A bought slide switch in a toy is too small for a child's finger, so its lever needs a cap.
- Lever: 2.4 mm square, plastic, standing 3.2 mm above the switch cover. It slides 3 mm between its two positions.
- Cover: flat, with a slot 3.2 by 6.4 mm around the lever. Two raised rings, 4 mm across, stand 9.9 mm to either side of the slot's middle along the travel, and 2.6 mm off its line. The cap must not rub on the cover.
- Finger force: about 2 N sideways.
- It is pressed on once at the factory and should stay on without glue.
- No sharp edges; ages 8 and up.
- 50,000 a year.

A round button 5.6 mm across and 4.4 mm high gives a fingertip something to push from either side. At the end of its travel it reaches 1.5 + 2.8 = 4.3 mm from the middle, well short of the rings, which begin at 7.9 mm.

It is moulded in ABS. The square socket is 2.9 mm deep, so with the lever at its bottom the button floats 0.3 mm above the cover. The socket is 0.06 mm wider than the lever, and four small ribs leave 2.2 mm between them. These are crushed as the button goes on and grip without glue, even if the lever varies a little. A chamfer at the mouth guides the lever in.

About 1 mm of wall remains at the socket's corners. The top edge is rounded by 0.6 mm, and a shallow dimple marks the centre.

The model, in FreeCAD:

```python
"""Switch knob."""

import math

import FreeCAD as App
import Part
from FreeCAD import Vector

DRAFT = 1
CRUSH, CRUSH_R = 0.2, 0.35  # the socket grips by ribs: their interference across, and a rib's radius
SLIP = 0.06
LAND = 2.9
SLIDE_LEVER = 2.4
KNOB_D = 5.6
KNOB_H = 4.4


def square(flats, z):
    h = flats / 2
    return Part.makePolygon([
        Vector(-h, -h, z), Vector(h, -h, z), Vector(h, h, z), Vector(-h, h, z), Vector(-h, -h, z),
    ])


knob = Part.makeCone(KNOB_D / 2, KNOB_D / 2 - KNOB_H * math.tan(math.radians(DRAFT)), KNOB_H)
knob = knob.makeFillet(0.6, [e for e in knob.Edges if e.CenterOfMass.z > KNOB_H - 0.01])

dimple = Part.makeCone(0.8 - 0.3 * math.tan(math.radians(30)), 0.8, 0.3, Vector(0, 0, KNOB_H - 0.3))

socket = Part.Face(square(SLIDE_LEVER + SLIP, 0)).extrude(Vector(0, 0, LAND))
rib = Part.makeCylinder(CRUSH_R, LAND, Vector((SLIDE_LEVER - CRUSH) / 2 + CRUSH_R, 0, 0))
for angle in (0, 90, 180, 270):
    socket = socket.cut(rib.rotated(Vector(0, 0, 0), Vector(0, 0, 1), angle))

lead_in = Part.makeLoft([square(SLIDE_LEVER + 0.5, 0), square(SLIDE_LEVER + 0.5 - 2 * 0.4, 0.4)], True, True)

result = knob.cut(dimple).cut(socket).cut(lead_in).removeSplitter()
Part.show(result)
```
